This is the moving pin that takes charging current from a flat pad on the dock, 3 A at 29.4 V. Two are used in each robot, so 2,000 a year.

It slides in a plastic block 31 mm thick. Measured from the block's back face, the bore is 6 mm in diameter up to 9 mm, 10 mm up to 19 mm, and 14 mm from there to the front. A coil spring of 9 mm outside diameter stands on the step at 9 mm. It should be 18 mm long at rest and 10 mm when pressed, where it gives 5 and 9 N. At rest the tip stands 8 mm proud of the block; fully pressed it is flush.

The pin must not leave the block when the dock is gone. Its lead ends in an M3 ring terminal behind the block, where a steel plate 2 mm thick has a 16 mm hole round the pin. Wet shoes pass nearby.

Current and sliding both suit brass, and C360 turns cleanly. Nickel plating protects the face that meets the pad.

The head is 13.7 mm in diameter and 12 mm long. Its underside sits 27 mm from the block's back at rest and lands on the step at 19 mm, which gives the 8 mm of travel and saves the spring from being crushed. A 1.5 mm chamfer eases the tip onto the pad.

The stem is 5.85 mm in diameter, 0.15 mm under its bore. A groove 5 mm in diameter, level with the block's back, takes a retaining clip that holds the pin against the spring. The clip is smaller than the plate's 16 mm hole, so it stays clear of the steel.

The tail runs 12 mm behind the block, past the plate, and has an M3 thread 7 mm deep. The lead is screwed there and moves with the pin, so no current has to pass through the spring.

The part in build123d (millimetres):

```python
"""Dock contact. z = 0 is the back of the block, where its clip bears."""

import math
from build123d import *

CONTACT_D = 14
CONTACT_HEAD = 12
CONTACT_STEM = 6
CONTACT_STOP = 19
CONTACT_TRAVEL = 8
CONTACT_FIT = 0.15
CONTACT_TAIL = 12
CONTACT_GROOVE = (5, 0.75)
PITCH = {3: 0.5, 4: 0.7, 5: 0.8, 6: 1.0}
CONTACT_THREAD = 7
CONTACT_NECK = CONTACT_STOP + CONTACT_TRAVEL


def tan(degrees):
    return math.tan(math.radians(degrees))


def bore(plane, depth, *patterns):
    """Holes into the part being built, from the plane against its normal. A pattern is (diameter, places); a thread has its major diameter."""
    for diameter, places in patterns:
        for place in places:
            add(Solid.make_cylinder(diameter / 2, depth, Plane(plane.from_local_coords(tuple(place)), z_dir=-plane.z_dir)), mode=Mode.SUBTRACT)


def drilled(plane, diameter, depth, places):
    """Blind holes that end in the drill's point."""
    for place in places:
        start = Plane(plane.from_local_coords(tuple(place)), z_dir=-plane.z_dir)
        add(Solid.make_cylinder(diameter / 2, depth, start), mode=Mode.SUBTRACT)
        add(Solid.make_cone(diameter / 2, 0, diameter / 2 * tan(31), start.offset(depth)), mode=Mode.SUBTRACT)


def tapped(plane, size, depth, places):
    """Blind threads, with the core hole that runs on under them."""
    pitch = PITCH[size]
    drilled(plane, size - pitch, depth + 2 * pitch, places)
    bore(plane, depth, (size, places))


def turned(profile):
    """A round solid about z from its half section (radius, z)."""
    with BuildPart() as piece:
        with BuildSketch(Plane.XZ):
            Polygon(*profile, align=None)
        revolve(axis=Axis.Z)
    return piece.part


stem, head, groove, tip = (CONTACT_STEM - CONTACT_FIT) / 2, (CONTACT_D - 2 * CONTACT_FIT) / 2, CONTACT_GROOVE[0] / 2, CONTACT_NECK + CONTACT_HEAD
outline = turned([(0, -CONTACT_TAIL), (stem - 0.4, -CONTACT_TAIL), (stem, 0.4 - CONTACT_TAIL), (stem, -CONTACT_GROOVE[1]), (groove, -CONTACT_GROOVE[1]), (groove, 0),
                  (stem, 0), (stem, CONTACT_NECK), (head, CONTACT_NECK), (head, tip - 1.5), (head - 1.5, tip), (0, tip)])
with BuildPart() as contact:
    add(outline)
    tapped(Plane((0, 0, -CONTACT_TAIL), z_dir=(0, 0, -1)), 3, CONTACT_THREAD, [(0, 0)])

result = contact.part
```
